Needed: 20,000 seals a year between the moulded top and the flat copper base of a liquid cold plate. Each lies in a groove of the top, 2.9 mm wide and 3 mm deep, whose centre line runs from the middle of the plate through (23, 34), (-3, 34), (-13, 44.5) and (-23, 44.5), then through the same points half a turn round, with corner radii of 4 and 6 mm. Top and base meet face to face. The coolant is water with 25% glycol at up to 60 °C and 5 bar; at the 15 bar proof test the joint may open by 0.35 mm and must stay tight. The groove faces up while a worker fits the seal by hand, and the base is then lowered on it.

What matters is the squeeze left when the joint opens. A section 4 mm high in the 3 mm groove is squeezed by 1 mm, or 25%; with the joint 0.35 mm open it still has 0.65 mm. A section 2 mm high at the same 25% would be down to 0.15.

It is 2 mm wide, with edges rounded by 0.9 mm. That makes 7.3 mm2 in a groove of 8.7, or 84%, so the rubber has room to spread.

So tall and narrow a ring could tip over. Sixteen pips, 3 mm across and 2 mm high, touch both walls of the groove, keep it upright and hold it until the base is on. I press it in EPDM of 70 Shore A, cured with peroxide, for hot glycol. The mould parts at half height, so the flash stays off the top and bottom, which do the sealing.

The model, in CadQuery:

```python
"""Outer seal. Pips keep it upright in its groove, and hold it there."""

import math
import cadquery as cq

SEAL_X, SEAL_Y, LEG_Y = 23, 34, 44.5
SEAL_LINE = [(s * x, s * y, r) for s in (1, -1) for x, y, r in ((SEAL_X, SEAL_Y, 4), (-3, SEAL_Y, 6), (-13, LEG_Y, 6), (-SEAL_X, LEG_Y, 4))]
SEAL_W = 2
SEAL_H = 4
GROOVE_W = 2.9
PIPS = 16


def outline(corners):
    """A closed polygon of corners (x, y, radius), from the end of the first corner's arc."""
    arcs = []
    for i, (x, y, r) in enumerate(corners):
        corner = cq.Vector(x, y)
        back = (cq.Vector(*corners[i - 1][:2]) - corner).normalized()
        ahead = (cq.Vector(*corners[(i + 1) % len(corners)][:2]) - corner).normalized()
        setback = r / math.tan(back.getAngle(ahead) / 2)
        start, end = corner + back * setback, corner + ahead * setback
        arcs.append(((start.x, start.y), (end.x, end.y)))
    w = cq.Workplane("XY").moveTo(*arcs[0][1])
    for start, end in arcs[1:] + arcs[:1]:
        w = w.lineTo(*start).tangentArcPoint(end, relative=False)
    return w.close()


def band(corners, width, height):
    outer = outline(corners).offset2D(width / 2).extrude(height / 2, both=True)
    inner = outline(corners).offset2D(-width / 2).extrude(height / 2, both=True)
    return outer.cut(inner)


line = outline(SEAL_LINE).val()
pips = (
    cq.Workplane("XY")
    .pushPoints([line.positionAt((i + 0.5) / PIPS) for i in range(PIPS)])
    .cylinder(SEAL_H - SEAL_W, GROOVE_W / 2 + 0.05)
)

result = (
    band(SEAL_LINE, SEAL_W, SEAL_H)
    .faces("|Z")
    .edges()
    .fillet(0.45 * SEAL_W)
    .union(pips)
)
```
